A motor driver inside a closed steel tub has to lose its heat to the outside air, through the side wall. The driver has a flat base, 124 × 66 mm, with four M3 screws on 72 × 54 mm, and weighs 0.26 kg. It sheds 5 W on average and 26 W for five minutes at a time; its base may get 60 K warmer than the air. The wall is 2 mm thick with a 91 × 69 mm opening. Round that opening are four M5 threads on 110 × 86 mm, all centred on one point. A rubber gasket keeps this part 1 mm off the wall's outer face. The driver's base must stand at least 4 mm inside the wall's inner face. Outside there are 134 mm lengthwise between two tyres, and 40 mm outward. Rain and mud reach it. Forty are needed a year.

Heat should cross as few joints as possible, so driver seat, wall cover and ribs are one piece. At 40 a year I mill it from 6061 plate and anodise it against the weather.

A pad of 90 × 68 mm passes through the opening with 0.5 mm to spare all round. It is 8 mm high: 1 for the gasket, 2 for the wall, and 5 that hold the driver clear of it. The M3 holes are blind, drilled 9.5 mm into 13 mm of metal, so no water follows the screws.

The 128 × 106 × 5 mm base covers the gasket and fits between the tyres. Four blocks stand on it in two columns, 19 and 16 mm high, with a 22 mm gap between the columns that mud can be washed from.

That makes 0.021 m² of face and ribs outside. At 10 W/m²K, 5 W gives 24 K. The piece weighs 0.45 kg and stores about 405 J/K, so 26 W for five minutes adds at most 19 K. The sum of 43 K is within the limit, but is to be tested.

CAD program (build123d, mm):

```python
"""Cooler. Leads the driver's heat through the wall. z points outward from the gasket's face."""

from build123d import *

CLEARANCE = {3: 3.4, 4: 4.5, 5: 5.5, 6: 6.6, 8: 9}
COOLER_L = 128
COOLER_H = 106
COOLER_T = 5
COOLER_PITCH = (110, 86)
RIB_W, RIB_PITCH = 24, 46
RIB_BLOCKS = [(26, 49, 19), (-17, 21, 16)]  # from, to (above the cooler's middle), height; without draft
COOLER_PAD, PAD_H, DRIVER_PITCH = (90, 68), 8, (72, 54)  # the driver's seat, which reaches through the wall
UP = (Align.CENTER, Align.CENTER, Align.MIN)


def corners(length, width):
    return [(a * length / 2, b * width / 2) for a in (-1, 1) for b in (-1, 1)]


DRIVER_THREAD, DRIVER_DRILL = 7, 9.5

with BuildPart() as cooler:
    with BuildSketch():
        RectangleRounded(COOLER_L, COOLER_H, 6)
        with Locations(*corners(*COOLER_PITCH)):
            Circle(CLEARANCE[5] / 2, mode=Mode.SUBTRACT)
    extrude(amount=COOLER_T)
    for low, high, height in RIB_BLOCKS:
        with BuildSketch(Plane.XY.offset(COOLER_T)):
            with Locations((-RIB_PITCH / 2, (low + high) / 2), (RIB_PITCH / 2, (low + high) / 2)):
                RectangleRounded(RIB_W, high - low, 2)
        extrude(amount=height)
    with BuildSketch():
        RectangleRounded(*COOLER_PAD, 5)
    extrude(amount=-PAD_H)
    with Locations(*[(x, y, -PAD_H) for x, y in corners(*DRIVER_PITCH)]):  # tapped M3
        Cylinder(1.5, DRIVER_THREAD, align=UP, mode=Mode.SUBTRACT)
        Cylinder(1.25, DRIVER_DRILL, align=UP, mode=Mode.SUBTRACT)

result = cooler.part
```
